Behind the axle of a small soccer robot, a sprung foot presses on the carpet to hold the nose down, and yields over humps and 2 mm seams. Heights are from the floor: it slides upright in an 8.2 mm bore through a deck between 9 and 14 mm, and in an 8.4 mm hole through a cap roof between 28.7 and 31.7 mm. A coil spring, 8.8 mm inside and 10 mm outside, pushes it down from under that roof with 2.5 N; the foot must be able to rise 5 mm, then bear the robot's 17 N, and must not drop out when the robot is lifted. At rest it stays below 36 mm, because the battery is drawn out above it. Ten a year.

Guidance comes first, since carpet drags the sole sideways. An 8 mm pin runs 0.1 mm free per side in the deck and passes right through the cap's roof. It is 32 mm long overall, so it is held at two places that span nearly 23 mm.

The sole is a cone 22 mm across that rises 3.2 mm, so seams lift it from any side. It is only 3.5 mm high, which leaves 5.5 mm of travel before its broad top meets the deck and takes the full weight there.

A groove at the deck's top, 6 mm at its root and 0.8 mm wide, takes a 0.7 mm E-clip. The clip does two jobs: it is the spring's lower seat, and it stops the foot from falling out.

The piece is turned in acetal, which slides on carpet and in the deck without grease. The pin's end is chamfered to find the roof's hole.

The model, in build123d:

```python
"""Rear skid. The clip stops it on the deck's top, the sole under the deck."""

from build123d import *

UP = (Align.CENTER, Align.CENTER, Align.MIN)
EDGE = 0.3  # broken edges and lead-ins
DECK_T = 5
LOWER_Z = 9
LOWER_TOP = LOWER_Z + DECK_T
SOLE_D, SOLE_FLAT, SOLE_RISE, SOLE_H = 22, 5, 3.2, 3.5  # a shallow cone, which rides over a 3 mm seam
PLUNGER_D = 8
PLUNGER_L = 32
CLIP, CLIP_GROOVE_W = (12, 6, 0.7), 0.8  # DIN 6799: outside, groove, thickness


def turned(points):
    """A solid of revolution about Z from (radius, z) points."""
    with BuildPart() as part:
        with BuildSketch(Plane.XZ):
            Polygon(*points, align=None)
        revolve(axis=Axis.Z)
    return part.part


def sole(high):
    """A skid's shallow cone stands on z = 0."""
    return turned([(0, 0), (SOLE_FLAT / 2, 0), (SOLE_D / 2, SOLE_RISE), (SOLE_D / 2, high), (0, high)])


def sleeve(d, bore, length):
    with BuildPart() as part:
        Cylinder(d / 2, length, align=UP)
        Hole(bore / 2)
    return part.part


with BuildPart() as skid:
    add(sole(SOLE_H))
    with Locations((0, 0, SOLE_H)):
        Cylinder(PLUNGER_D / 2, PLUNGER_L - SOLE_H, align=UP)
    chamfer(skid.edges().sort_by(Axis.Z)[-1], 2 * EDGE)
    with Locations((0, 0, LOWER_TOP)):
        add(sleeve(PLUNGER_D, CLIP[1], CLIP_GROOVE_W), mode=Mode.SUBTRACT)

result = skid.part
```
